An air shower blows dust off people with jets that are aimed by hand, and this is the moving part of one nozzle: it takes 58 m³/h from the space behind the wall and sends it out at 23 m/s. With its pivot as datum, it bears forward on the edge of a 62 mm round throat, 18.3 mm ahead, and backward on a greased sponge ring of 65 mm bore and 5 mm cord, 14 mm behind, which seals it and holds its setting with a friction of 0.3 N m; it must tilt 22° to every side without leaving either, and be turned with under 10 N by fingers at the wall's face, 37.3 mm ahead. It is wiped with 70% isopropanol, and 3600 are needed a year.

To tilt every way and stay sealed, the part must be a sphere wherever throat and ring touch it. A throat of 31 mm radius, 18.3 mm ahead of the pivot, gives a ball of 36 mm radius. The throat touches it 59° from the axis, and the sphere runs on to about 37° before the spout begins, which allows the 22°. At the back it reaches far enough for the ring too.

The spout narrows to a 30 mm bore: 0.0162 m³/s over 707 mm² is 23 m/s. The intake is 44 mm across, with twice that area, so the air gains its speed inside the smooth taper. The spout ends 42 mm from the pivot, 4.7 mm out of the wall. Fingers at the wall's face have a lever of 37.3 mm, where 0.3 / 0.0373 = 8 N turn it, which is under the 10 N allowed.

It is spun from 1 mm stainless 304. Both ends are narrower than the belly, so this takes a split mandrel, and annealing between stages. Polishing lets it slide on throat and ring.

The model, in build123d:

```python
"""Nozzle ball."""

from math import cos, radians, sin, sqrt
from build123d import *

SPUN = 1
BALL_R, BORE_R, SPOUT_L = 36, 15, 42
SPOUT_ANGLE = 36
SPUN_R = 3
INTAKE_R, INTAKE_DEPTH = 22, 26.5  # twice the spout's area


def heading(angle):
    return Vector(cos(radians(angle)), sin(radians(angle)))


with BuildPart() as ball:
    with BuildSketch(Plane.XZ) as wall:
        with BuildLine():
            for inset in (0, SPUN):
                r, back = BALL_R - inset, inset - INTAKE_DEPTH
                heel, shoulder = (sqrt(r**2 - back**2), back), heading(90 - SPOUT_ANGLE) * r
                Line((INTAKE_R, back), heel)
                ThreePointArc(heel, (r, 0), shoulder)
                Line(shoulder, (BORE_R + SPUN - inset, SPOUT_L))
            Line((BORE_R, SPOUT_L), (BORE_R + SPUN, SPOUT_L))
            Line((INTAKE_R, -INTAKE_DEPTH), (INTAKE_R, SPUN - INTAKE_DEPTH))
        make_face()
        fillet(wall.vertices().filter_by(lambda corner: corner.X > (INTAKE_R if corner.Y < 0 else BORE_R + SPUN) + SPUN), SPUN_R)  # heel and shoulder
    revolve(axis=Axis.Z)

result = ball.part
```
